Background: in a small robot car, each gearbox hangs under a flat plate between two of these brackets, one on each side face. The plate rests on the gearbox; the bracket stops the gearbox dropping or tilting.

Requirements, measured from the midpoint between the two screws:
- Two M3 screws cross the gearbox 8.75 mm above and below the datum. Their heads and nuts bear on the bracket.
- The plate's underside is 11.6 mm above the datum. The plate is 3 mm thick, give or take 0.3 mm.
- The bracket on the gearbox's inner face passes through a plate slot of 12.2 x 3.4 mm. The one on the wheel side stands in an open notch in the plate's edge, 12.2 mm wide and 1.9 mm deep. Both must hold from above, with no fixing in the plate.
- A wheel turns 6.5 mm from the gearbox face, and the screw head takes 2.4 mm of that.
- Upward reaction from the plate: up to 12 N.
- The plate is redrawn every year, and the bracket may have to follow.
- 160,000 a year, indoors, cheap.

A flat T does the whole job. Its stem drops through the slot or the notch and its head stays on top, so the plate needs no screws. I cut it by laser from 3 mm acrylic. A mould might be cheaper per piece at this number, but it would tie down a part that may change with the plate each year.

The stem is 11.8 mm wide, 0.4 mm less than the slot. The head is 15 mm wide and 5 mm high, and overlaps the slot by 1.4 mm at each end. On 2 x 1.4 x 3 mm, 12 N gives 1.4 MPa. At the notch, less 0.2 mm of play, only 1.7 mm of the head's thickness lies on the plate: on 2 x 1.4 x 1.7 mm, 12 N gives 2.5 MPa, still little for acrylic. Beside a screw hole the stem still has 8.6 x 3 mm, or about 0.5 MPa.

The screw holes are 3.2 mm wide but 4 mm tall. The bracket can therefore shift up or down until its head seats on a thick or thin plate, before the screws are tightened. The 3 mm thickness leaves 1.1 mm between screw head and wheel. The foot ends 4 mm below the lower screw's centre, with rounded corners.

The model, in CadQuery:

```python
"""Bracket. The origin lies between the two screws; the head bears on the top of the deck."""

import cadquery as cq

CASE_Y = 11.6
MOUNT_Y = 8.75
SHEET = 3
M3_CLEAR = 3.2
BRACKET_SET = 0.8  # the screw holes are this much longer, so that the head seats on thick or thin sheet
HEAD_W, HEAD_H, STEM_W, STEM_PAST, STEM_ROUND, HEAD_ROUND = 15, 5, 11.8, 4, 2, 0.8


def pair(x, y):
    return [(x, y), (x, -y)]


seat, foot = CASE_Y + SHEET, -MOUNT_Y - STEM_PAST
stem = (
    cq.Workplane("XY")
    .moveTo(0, foot)
    .rect(STEM_W, seat - foot, centered=(True, False))
    .extrude(SHEET)
    .edges("|Z")
    .edges("<Y")
    .fillet(STEM_ROUND)
)
head = (
    cq.Workplane("XY")
    .moveTo(0, seat)
    .rect(HEAD_W, HEAD_H, centered=(True, False))
    .extrude(SHEET)
    .edges("|Z")
    .edges(">Y")
    .fillet(HEAD_ROUND)
)
slots = (
    cq.Workplane("XY")
    .pushPoints(pair(0, MOUNT_Y))
    .slot2D(BRACKET_SET + M3_CLEAR, M3_CLEAR, 90)
    .extrude(SHEET)
)

result = stem.union(head).cut(slots)
```
